The motor of a bead mill sits in a steel base and is reached through an opening at the back. A removable cover shuts that opening during running.

- Opening: 824 wide x 640 high, corners of 20 mm radius, in a flat wall 8 mm thick.
- The wall has six M6 threads. From the opening's centre they lie at x = -400, 0 and 400 mm, y = -330 and 330 mm.
- A fan elsewhere in the base draws cooling air, and some of it must enter here.
- Water dripping down the wall must not run in, and a finger must not pass.
- One person takes the cover off and holds it, so it should weigh under 10 kg.
- The motor runs on 400 V, so the cover must be earthed: a wire with an M6 ring terminal comes to its inner face.
- Indoors, in a paint works; 60 a year.

A flat sheet is enough here, because the wall behind it is stiff and the cover carries only itself. I use 1.5 mm DC01 steel, 864 x 680 mm, which laps the opening by 20 mm on every side and weighs about 7 kg. The six 6.6 mm holes sit in the middle of the upper and lower laps.

Air comes in through 35 louvres in five columns of seven. Each is a hood 68 mm long that rises 6 mm from the face and opens downwards, so drips run over it. The gap under the hood is about 4.5 mm, too small for a finger.

A bare lap would not keep water out, because water running down the wall can creep behind the sheet's top edge and into the opening. So the cover is bedded on a 4 mm bead of silicone-free butyl sealant. The bead runs under the lap along the top and both sides, between the screw holes and the sheet's edge; the lower edge stays open to drain. It lies under the lap because a post on the wall stands 1 mm from one side of the cover and leaves no room for a bead outside. The sides have no screws between the corners, so they are pressed down by hand. Butyl stays soft: with the screws out, the cover pulls off from its lower edge. The old bead is then scraped off and a new one laid. The model does not show the bead.

Holes and louvres are made on the turret punch in one clamping with one louvre tool, so no special die is needed. There are no bends. After punching, an M6x12 earth stud is welded to the inner face at x = 370 and y = -280 mm, with x to the right as seen from outside. The model does not show it. The stud is masked, and then the sheet is powder coated.

The model, in CadQuery:

```python
"""Rear cover."""

import cadquery as cq

PANEL = 1.5
HATCH_L = 824
HATCH_H = 640
HATCH_LAP = 20
LOUVRE = (68, 10, 6)


def louvres(panel):
    """Hoods that rise from the face at z = 0 and open toward -y."""
    length, width, height = LOUVRE
    ends = (
        cq.Workplane("XZ", origin=(0, width / 2, 0))
        .polyline([(-length / 2, 0), (length / 2, 0), (length / 2 - height, height), (height - length / 2, height)])
        .close()
        .extrude(width)
    )
    hood = (
        cq.Workplane("YZ", origin=(-length / 2, 0, 0))
        .polyline([(-width / 2, 0), (width / 2, 0), (-width / 2, height)])
        .close()
        .extrude(length)
        .intersect(ends)
    )
    hoods = cq.Workplane("XY").rarray(166, 74, 5, 7).eachpoint(lambda loc: hood.val().moved(loc))
    return panel.union(hoods).cut(hoods.translate((0, 0, -PANEL)))


# Bedded on soft butyl sealant along the top and both sides when fitted; the bead is left out
part = (
    cq.Workplane("XY")
    .rect(HATCH_L + 2 * HATCH_LAP, HATCH_H + 2 * HATCH_LAP)
    .extrude(-PANEL)
    .rarray(HATCH_L / 2 - 12, HATCH_H + HATCH_LAP, 3, 2)
    .hole(6.6)
)

result = louvres(part)
```
